Each robot has four pivots where a levelling rod hangs on an iron casting. Design the stud, the same for all four: 2,400 a year.

Zero is the casting's milled face. Into it goes a 28 mm bore, 13 mm deep, followed by an M20 thread down to 38 mm. Outward, the rod's eye begins at 2 mm and has a 45 mm opening up to 7 mm. There its bearing begins, 25 mm in the bore and 20.6 mm wide, held on the stud by a slotted nut, M25x1.5 and 7 mm wide. A cap closes the eye at 48 mm.

The rod loads the bearing with 11 kN, in either direction. The stud is screwed in before the rod goes on, and must not work loose or wobble.

A thread alone centres poorly and would take the bending, so a ground 27.97 mm pilot, 12 mm long, sits in the casting's bore, and the M20 thread behind it, set in locking liquid, only pulls. The stud is turned from 42CrMo4.

A 34 mm collar, 7 mm high, bears on the casting's face and carries the bearing's inner ring at the right height. It fits inside the eye's 45 mm opening. Two flats, 30 mm apart, take a spanner while the rod is still off.

The load acts 17.3 mm from the face. At the pilot that is 11 x 17.3 = 190 N m, or 88 MPa on 28 mm; at the bearing's shoulder it is 74 MPa on 25 mm. The bearing seat is ground to 25.01 mm. The M25 thread ends at 37 mm, well under the cap.

The part in CadQuery (millimetres):

```python
"""Rod stud."""

import cadquery as cq

SLIP = 0.03
BALL_PRESS = 0.01
ROD_GAP = 2
ROD_BEARING = (25, 52, 20.6)  # 3205-2RS/C3, whose greater play allows for the tight seat
ROD_SHOULDER = 5
STUD_PILOT, STUD_PILOT_L, STUD_THREAD_L = 28, 12, 22

ROD_SEAT = ROD_GAP + ROD_SHOULDER
ROD_NUT = ROD_SEAT + ROD_BEARING[2]


def end_chamfer(pitch=0):
    return 0.7 * pitch or 0.5


start, end = -STUD_PILOT_L - STUD_THREAD_L, 37
stud_chamfer, collar_chamfer, nut_chamfer = end_chamfer(2.5), end_chamfer(), end_chamfer(1.5)
pilot_r = (STUD_PILOT - SLIP) / 2
seat_r = (25 + BALL_PRESS) / 2

# (radius, z)
profile = [
    (0, start),
    (10 - stud_chamfer, start),
    (10, start + stud_chamfer),
    (10, -STUD_PILOT_L - 5),
    (8.2, -STUD_PILOT_L - 5),
    (8.2, -STUD_PILOT_L),
    (pilot_r, -STUD_PILOT_L),
    (pilot_r, 0),
    (17 - collar_chamfer, 0),
    (17, collar_chamfer),
    (17, ROD_SEAT - collar_chamfer),
    (17 - collar_chamfer, ROD_SEAT),
    (seat_r, ROD_SEAT),
    (seat_r, ROD_NUT - 3.6),
    (11.35, ROD_NUT - 3.6),
    (11.35, ROD_NUT - 0.6),
    (12.5, ROD_NUT - 0.6),
    (12.5, end - nut_chamfer),
    (12.5 - nut_chamfer, end),
    (0, end),
]
blank = cq.Workplane("XZ").polyline(profile).close().revolve(360, (0, 0), (0, 1))

# spanner flats
flats = (
    cq.Workplane("XY")
    .workplane(offset=-1)
    .pushPoints([(0, -21), (0, 21)])
    .rect(40, 12)
    .extrude(ROD_SEAT + 2)
)

result = blank.cut(flats)
```
